Our restaurant robot's column needs a rear cover, 2,000 a year, against splashes from the trays. Heights are from the floor, depths from the uprights' rear faces.

- Uprights at x ±160 have M4 threads at 430, 640, 875 and 1,036.
- The front shell, 410 mm wide, ends 25 mm ahead of those faces. Above 1,022 its edge bends back to a 40 degree lean, up to a domed top at 1,168. Below, the cover stands on the shelf's collar at 387.
- The back should lie about 9 mm behind the uprights.
- Tray arms, 20 mm wide, come out at x ±160, from 549, 782 and 1,015 down to 49 mm lower.
- A 50 mm fan at 925 and speakers at (±70, 428) need air.
- The computer at 640 needs a hatch, 210 x 150 x 2 mm on a 1 mm gasket.
- A key must reach the head's screws at x ±55, rising 40 degrees from 1,096.

One ABS moulding, 3.5 mm thick, covers the column. It draws straight backward, and the openings are shaped for that single pull.

Fan and speakers breathe through hooded louvres, five and twice four, whose mouths face the floor, so splashes run past. Core and cavity meet in each mouth, and no slide is needed. The hatch sits in a recess round an opening of 168 x 108 mm, with a drip edge above and six stops that set the gasket's squeeze.

Eight screws in shallow wells hold the cover to the uprights. The lowest pair sits in round holes; the others pass upright slots, 7 x 5 mm. Over the 606 mm between them, ABS outgrows aluminium by about 0.7 mm in 20 degrees, and the cover can shift 1.2 mm each way before a well, 10 mm wide, meets its 7.6 mm button head; the slots alone would allow 1.5 mm.

Six windows, 22 x 52 mm, pass the tray arms with 1 mm at each side. Two slots, 11 x 34 mm each, admit the key. Left open, they would let splashes in, as they lie in the face that leans over the top tray. So once the head is screwed on, a self-adhesive patch of polyester film, 30 x 60 mm, closes each. Along the leaning face a slot measures 42 mm, and the patch laps it by 9 mm all round. Whoever takes the head off peels the patches away, and sticks on new ones afterwards. A tongue behind each side seam lines up the front shell's edge.

The model, in build123d:

```python
"""Back cover. z is the height over the floor; y points backward, and the uprights' rear faces lie at y = -174."""

import functools
from math import asin, cos, radians, sin, sqrt, tan
from build123d import *

SIDES = (-1, 1)
PX = (1, 0, 0)
PY = (0, 1, 0)
NY = (0, -1, 0)
PZ = (0, 0, 1)
PILOT = {2.9: 2.4, 3.5: 2.8, 4.2: 3.4}  # cored holes for thread-forming screws
WALL = 3.0
SHELL_WALL = 3.5
RIB = 1.6
DRAFT, SEAM = 1.0, 0.3
SHELL_HOLE, SHELL_SLOT = 5, 7  # the tall mouldings are located by one pair of screws; the others pass slots


def pair(x, y=0):
    return [(s * x, y) for s in SIDES]


TAIL_Y = 156
SIDE_DRAFT = 0.6
HATCH_R = 10
HATCH_T = 2
SHELF_Z = 313
SHELF_LIP = 6
EDGE_Y, EDGE_X = -199, 205
BLEND_R = 70
WING_END_LEAN = 3  # the seam at a wing's end leans, so that the shelf's mould shuts off on it
COLLAR_Z, BACK_DEPTH = 387, 34
LEAN = 40
BEND_Z, BEND_R = 1022, 125
DOME_Z, DOME_H, SHOULDER_R = 1122, 46, 50
COVER_SCREW_Z = (430, 640, 875, 1036)
HOST_Z, SERVICE_W, SERVICE_H, SERVICE_LEDGE, SERVICE_SCREW_IN = 640, 210, 150, 21, 8  # the sealed hatch over the host board
DRIP_REACH, DRIP_H = 4, 3  # the drip edge over that hatch
LOUVRE_REACH, LOUVRE_H, LOUVRE_T, LOUVRE_PITCH, SHUT_OFF = 5, 7, 2.5, 12, 5  # the hoods over fan and speakers open downward
FAN_LOUVRES, SPEAKER_LOUVRES = (60, 5), (70, 4)  # width and number
NECK_KEY_Z, NECK_KEY_SLOT = 1096, (34, 11)
GASKET_T = 1
TONGUE_T = 1.8
COVER_TONGUE_X = 196.4
TRAY_Z = [549 + 233 * k for k in range(3)]
BRACKET_W = 20
BRACKET_ROOT = 49
NECK_SCREW_X = 55
FRAME_X = 160
FRAME_FRONT = -214
FRAME_D = 40
FRAME_REAR = FRAME_FRONT + FRAME_D
SPEAKER_X = 70
SPEAKER_Z = 428
FAN_Z = 925


def polar(centre, radius, angle):
    return centre[0] + radius * cos(radians(angle)), centre[1] + radius * sin(radians(angle))


def flipped(point):
    return -point[0], point[1]


def back_plan(grow, z=0, ahead=8):
    """The section of the column's back: a small round at each edge, a bevel, a large round and a flat."""
    small, large, bevel, start = 10, 30, 45, 3
    first = (EDGE_X - small * cos(radians(start)), EDGE_Y - small * sin(radians(start)))
    turn = polar(first, small, bevel)
    run = EDGE_Y + BACK_DEPTH - large * (1 - sin(radians(bevel))) - turn[1]
    second = (turn[0] - run * tan(radians(bevel)) - large * cos(radians(bevel)), EDGE_Y + BACK_DEPTH - large)
    edge = [polar(first, small + grow, a) for a in (start, 25, bevel)]
    flank = [polar(second, large + grow, a) for a in (bevel, 70, 90)]
    tip = (edge[0][0] + ahead * tan(radians(start)), edge[0][1] - ahead)
    with BuildSketch(Plane.XY.offset(z)) as sketch:
        with BuildLine():
            Polyline(flipped(edge[0]), flipped(tip), tip, edge[0])
            ThreePointArc(*edge)
            Line(edge[2], flank[0])
            ThreePointArc(*flank)
            Line(flank[2], flipped(flank[2]))
            ThreePointArc(*map(flipped, flank[::-1]))
            Line(flipped(flank[0]), flipped(edge[2]))
            ThreePointArc(*map(flipped, edge[::-1]))
        make_face()
    return sketch.sketch


def slope(length, angle=DRAFT):
    return length * tan(radians(angle))


def cone(d, length, at, way=PZ, draft=DRAFT):
    """A boss, well or core pin: d across at its start, narrowing along its way (widening if the draft is negative)."""
    return Solid.make_cone(d / 2, d / 2 - slope(length, draft), length, Plane(at, z_dir=way))


def pad(w, h, r, length, at, way=PZ, draft=DRAFT, across=PX):
    """A rounded rectangle drawn along a way with draft: a rib, pocket or window. With r = h / 2 it is a slot."""
    with BuildPart() as part:
        for step in (0, length):
            less = slope(step, draft)
            with BuildSketch(Plane(at, x_dir=across, z_dir=way).offset(step)):
                if 2 * r == h:
                    SlotOverall(w - 2 * less, h - 2 * less)
                elif r:
                    RectangleRounded(w - 2 * less, h - 2 * less, r - less)
                else:
                    Rectangle(w - 2 * less, h - 2 * less)
        loft(ruled=True)
    return part.part


def profile(points, width=600):
    """A side view (y, z), drawn across the robot."""
    with BuildPart() as part:
        with BuildSketch(Plane.YZ):
            with BuildLine():
                Polyline(points, close=True)
            make_face()
        extrude(amount=width / 2, both=True)
    return part.part


def bent(z):
    """How far the column has bent back at the height z, and its lean there."""
    rise, knee = max(z - BEND_Z, 0), BEND_R * sin(radians(LEAN))
    if rise <= knee:
        return BEND_R - sqrt(BEND_R**2 - rise**2), asin(rise / BEND_R)
    return BEND_R * (1 - cos(radians(LEAN))) + slope(rise - knee, LEAN), radians(LEAN)


def column_top(section, wall, side):
    """The column's bent and domed top, lofted from one section: side -1 is the front, 1 the back."""
    levels = [(BEND_Z + (DOME_Z - BEND_Z) * k / 8, 0) for k in range(8)]
    levels += [(DOME_Z + (DOME_H - wall) * sin(radians(turn)), turn) for turn in (0, 15, 30, 45, 60, 75)]
    wires = []
    for z, turn in levels:
        shift, tilt = bent(z)
        deep, fall = cos(radians(turn)), side * slope(1, 3) * turn / 75
        wide = 1 - (SHOULDER_R - wall) * (1 - deep) / EDGE_X
        shift -= side * wall * (1 / cos(tilt) - 1) * deep
        wires.append(section.wire().transform_geometry(Matrix([[wide, 0, 0, 0], [0, deep, 0, EDGE_Y * (1 - deep) + shift], [0, -fall * deep, 1, z + fall * deep * EDGE_Y]])))
    return Solid.make_loft(wires)


def wing_z(y):
    """The upper edge of the front shell's wings, which falls toward the rear for draft."""
    return SHELF_Z - SHELF_LIP + 1.5 - slope(y - EDGE_Y - BLEND_R - SHELF_LIP, SIDE_DRAFT)


@functools.cache
def ahead_of_seam(shift=0.0):
    """All that lies before the seam round the front shell, or before a line so far behind and above it."""
    y, radius, knee = EDGE_Y + shift, BLEND_R + SHELF_LIP - shift, BEND_Z + BEND_R * sin(radians(LEAN))
    centre = (y + radius, wing_z(y + radius) + shift + radius)
    foot, end = polar(centre, radius, 270), TAIL_Y - 6 + shift
    with BuildPart() as part:
        with BuildSketch(Plane.YZ):
            with BuildLine():
                Polyline((y + bent(knee)[0], knee), (y + bent(1250)[0], 1250), (-400, 1250), (-400, 150), (end + slope(wing_z(end) - 150, WING_END_LEAN), 150), (end, wing_z(end) + shift), foot)
                ThreePointArc(foot, polar(centre, radius, 225), (y, centre[1]))
                Line((y, centre[1]), (y, BEND_Z))
                ThreePointArc((y, BEND_Z), (y + bent(BEND_Z + 50)[0], BEND_Z + 50), (y + bent(knee)[0], knee))
            make_face()
        extrude(amount=400, both=True)
    return part.part


@functools.cache
def back_body(wall=0.0):
    """The column's back from outside, or with a wall the room in it."""
    ahead = 12 if wall else 8
    with BuildPart() as part:
        extrude(back_plan(-wall, 340, ahead), amount=BEND_Z - 340, dir=PZ)
        add(column_top(back_plan(-wall, 0, ahead), wall, 1))
    return part.part


def shell_holes(places, datum, mode=Mode.SUBTRACT):
    """In the sketch that is being drawn: round holes at the height that locates a moulding, and upright slots at the others."""
    with Locations(*[p for p in places if p[1] != datum]):
        SlotOverall(SHELL_SLOT, SHELL_HOLE, 90, mode=mode)
    for place in places:
        if place[1] == datum:
            with Locations(place):
                Circle(SHELL_HOLE / 2, mode=mode)


COVER_SCREWS = [p for z in COVER_SCREW_Z for p in pair(FRAME_X, z)]


def cover_wells(grow=0.0):
    return [cone(10 + 2 * grow, 12 + grow, (x, FRAME_REAR + WALL - grow, z), PY, -2) for x, z in COVER_SCREWS]


BACK_Y = EDGE_Y + BACK_DEPTH
SERVICE_Y = BACK_Y - HATCH_T
SERVICE_FLOOR, SERVICE_OPENING = SERVICE_Y - GASKET_T, (SERVICE_W - 2 * SERVICE_LEDGE, SERVICE_H - 2 * SERVICE_LEDGE, 6)
SERVICE_SCREWS = [(k * (SERVICE_W / 2 - SERVICE_SCREW_IN), HOST_Z + s * (SERVICE_H / 2 - SERVICE_SCREW_IN)) for s in SIDES for k in (-1, 0, 1)]


def service_recess(grow=0.0):
    return pad(SERVICE_W + 0.8 + 2 * grow, SERVICE_H + 0.8 + 2 * grow, HATCH_R + grow, HATCH_T + GASKET_T + grow + 1, (0, SERVICE_FLOOR - grow, HOST_Z), PY, -2)


def louvres(wall=0.0):
    """The air ways of fan and speakers, or with a wall the hoods over them; their mouths face the floor."""
    reach, start, ways = LOUVRE_REACH + wall, -1 if wall else -SHELL_WALL - 1, []
    high = LOUVRE_H * reach / LOUVRE_REACH
    for (width, count), places in ((FAN_LOUVRES, [(0, FAN_Z)]), (SPEAKER_LOUVRES, pair(SPEAKER_X, SPEAKER_Z))):
        with BuildPart() as wedge:
            add(profile([(start, slope(start, SHUT_OFF)), (reach, slope(reach, SHUT_OFF)), (0, high), (start, high - slope(start, 2))]))
            add(pad(width + 2 * wall, 40, 0, 20, (0, -SHELL_WALL - 1, 0), PY, 2), mode=Mode.INTERSECT)
        ways += [Pos(x, BACK_Y, z + (k - count / 2) * LOUVRE_PITCH) * wedge.part for x, z in places for k in range(count)]
    return ways


with BuildPart() as inside:
    add([*cover_wells(WALL), service_recess(WALL), *(cone(6.4, 9, (x, SERVICE_Y - 1, z), NY) for x, z in SERVICE_SCREWS)])
    for z in (500, 740, 860, 990):
        add(pad(280, RIB, 0, 10, (0, FRAME_REAR - 1, z), PY, -1))
    for x, z in pair(COVER_TONGUE_X, (COLLAR_Z + BEND_Z) / 2):  # a tongue behind each seam lines up the front shell's edge
        add(pad(TONGUE_T, BEND_Z - COLLAR_Z - 10, 0, 14, (x, EDGE_Y + 10, z), NY))
    add(back_body(SHELL_WALL / 2), mode=Mode.INTERSECT)
with BuildPart() as part:
    add(back_body())
    add(ahead_of_seam(SEAM), mode=Mode.SUBTRACT)
    split(bisect_by=Plane.XY.offset(COLLAR_Z + SEAM), keep=Keep.TOP)
    add(back_body(SHELL_WALL), mode=Mode.SUBTRACT)
    add(inside.part)
    add([*louvres(LOUVRE_T), pad(SERVICE_W + 10, DRIP_H, DRIP_H / 2, DRIP_REACH + 1, (0, BACK_Y - 1, HOST_Z + SERVICE_H / 2 + DRIP_H + 2), PY, 5)])
    add([*cover_wells(), service_recess(), *louvres()], mode=Mode.SUBTRACT)
    add([cone(6.4, GASKET_T, (x, SERVICE_FLOOR, z), PY) for x, z in SERVICE_SCREWS])  # the hatch is screwed down on these stops
    add([cone(PILOT[2.9], 12, (x, SERVICE_Y - 11, z), PY, 0.5) for x, z in SERVICE_SCREWS], mode=Mode.SUBTRACT)
    # A key reaches the head's four screws through two slots; a self-adhesive patch, 30 x 60, closes each once the head is on
    add([pad(*NECK_KEY_SLOT, NECK_KEY_SLOT[1] / 2, 70, (x, FRAME_REAR, z), PY, 0, PZ) for x, z in pair(NECK_SCREW_X, NECK_KEY_Z)], mode=Mode.SUBTRACT)
    with BuildSketch(Plane.XZ.offset(-FRAME_REAR + 2)):
        shell_holes(COVER_SCREWS, COVER_SCREW_Z[0], Mode.ADD)
        # Windows for the host board and the tray brackets
        with Locations((0, HOST_Z)):
            RectangleRounded(*SERVICE_OPENING)
        with Locations(*[p for z in TRAY_Z for p in pair(FRAME_X, z - BRACKET_ROOT / 2)]):
            RectangleRounded(BRACKET_W + 2, BRACKET_ROOT + 3, 1)
    extrude(amount=-14, mode=Mode.SUBTRACT)

result = part.part
```
